A moulded switch box in a soldering gun's grip is loaded from one open side and needs a lid that keeps trigger, springs and microswitches in place. From the box's front and the trigger's axis, the rim runs 30 mm back between y -9.7 and 13.2, with a bay from x 11.2 to 34.8 down to y -25, a slope from (34.8, -12.5) to (30, -7.7) and 2 mm corners. Plastic posts stand up through the lid: 1.8 mm ones at (4, 11.4) and (18, 11.4), and 2 mm ones at (18.25, -22.1) and (27.75, -22.1), to be headed over. A sliding plunger lies at y 7.6, its axis 3.6 mm below the rim, in open slots through 1.6 mm walls at x 0 (plunger 3.2 mm thick) and x 22 (2.2 mm thick). The lid must close these slots above it.

All spring forces stay in the box, so a flat plate 1.6 mm thick is enough. Its outside is bare, which leaves the staking tool free access to all four posts. The holes are 0.2 mm wider than the posts, so the lid drops on without force.

Two small tongues on the underside reach into the plunger's slots and stop 0.15 mm above it. They turn the open slots into closed guides, and the plunger can't climb out when the trigger pushes it. Each is 1.2 mm thick in its 1.6 mm wall and as wide as the plunger there.

I mould it in the same flame-retardant, glass-filled PBT that live switch parts call for. The outline follows the rim and has 1° of draft, and the tool parts at the underside.

CAD program (FreeCAD, mm):

```python
"""Switch cover. A flat lid; two tongues close the slots over the plunger. The box's rim lies at z = 6.5."""

import math
import FreeCAD as App
import Part
from FreeCAD import Vector

RIB_DRAFT = 0.6
PLAY = 0.2
SWITCH_L = 30
SWITCH_TOP = 13.2
SWITCH_FOOT = -25
SWITCH_Z = 6.5
SWITCH_WALL = 1.6
SWITCH_R = 2
SWITCH_DRAFT = 1
BAY_X = (11.2, 34.8)
SLIDE_PLAY = 0.15
CAM_Y = -7.7
SPRING_Z = 2.9
STEP_Y = 7.6
STEP_WALL_X = 22
PLUNGER_D = 3.2
PLUNGER_TAIL_D = 2.2
STUDS = [(4, 11.4), (18, 11.4)]
STUD = (1.8, 3, 0.8)
PIN = (2, 3.2, 0.8)
MICRO_X, MICRO_PRESSED = 23, 14.4  # x midway between the two 2 mm posts, and how far they lie below CAM_Y
MICRO_PITCH = 9.5
MICRO_Y, SWITCH_CHIN = CAM_Y - MICRO_PRESSED, CAM_Y - 2 * PLAY - SWITCH_WALL
PINS = [(MICRO_X + s * MICRO_PITCH / 2, MICRO_Y) for s in (-1, 1)]
SWITCH_PLAN = [(0, SWITCH_TOP), (0, SWITCH_CHIN), (BAY_X[0], SWITCH_CHIN), (BAY_X[0], SWITCH_FOOT), (BAY_X[1], SWITCH_FOOT),
               (BAY_X[1], CAM_Y + SWITCH_L - BAY_X[1]), (SWITCH_L, CAM_Y), (SWITCH_L, SWITCH_TOP)]


def rectangle(x, y, z, length, width):
    """A rectangular wire centred on x, y at height z."""
    corners = [Vector(x + i * length / 2, y + j * width / 2, z) for i, j in ((-1, -1), (1, -1), (1, 1), (-1, 1))]
    return Part.makePolygon(corners + corners[:1])


def tongue(x, width, z1):
    """A tongue from the lid down to z1, narrowing by the draft."""
    length = SWITCH_WALL - 2 * PLAY
    shrink = 2 * (SWITCH_Z - z1) * math.tan(math.radians(RIB_DRAFT))
    middle = x + SWITCH_WALL / 2
    foot = rectangle(middle, STEP_Y, z1, length - shrink, width - shrink)
    root = rectangle(middle, STEP_Y, SWITCH_Z, length, width)
    return Part.makeLoft([foot, root], True, True)


def outline(z, inset):
    """The plan with rounded corners at height z, drawn in by inset."""
    up = Vector(0, 0, 1)
    points = [Vector(x, y, z) for x, y in SWITCH_PLAN]
    arcs = []
    for i, point in enumerate(points):
        before = (point - points[i - 1]).normalize()
        after = (points[(i + 1) % len(points)] - point).normalize()
        turn = 1 if before.cross(after).z > 0 else -1  # -1 at an inner corner
        n1, n2 = up.cross(before), up.cross(after)
        centre = point + (n1 + n2) * (turn * SWITCH_R / (1 + n1.dot(n2)))
        radius = SWITCH_R - turn * inset
        arcs.append([centre - n * (turn * radius) for n in (n1, (n1 + n2).normalize(), n2)])
    edges = []
    for i, arc in enumerate(arcs):
        edges.append(Part.LineSegment(arcs[i - 1][2], arc[0]).toShape())
        edges.append(Part.Arc(*arc).toShape())
    return Part.Wire(edges)


inset = SWITCH_WALL * math.tan(math.radians(SWITCH_DRAFT))
cover = Part.makeLoft([outline(SWITCH_Z, 0), outline(SWITCH_Z + SWITCH_WALL, inset)], True, True)
for x, d in ((0, PLUNGER_D), (STEP_WALL_X, PLUNGER_TAIL_D)):
    cover = cover.fuse(tongue(x, d, SPRING_Z + d / 2 + SLIDE_PLAY))
for places, (d, *_) in ((STUDS, STUD), (PINS, PIN)):
    for x, y in places:
        cover = cover.cut(Part.makeCylinder(d / 2 + 0.1, 2 * SWITCH_Z, Vector(x, y, 0)))

result = cover
Part.show(result)
```
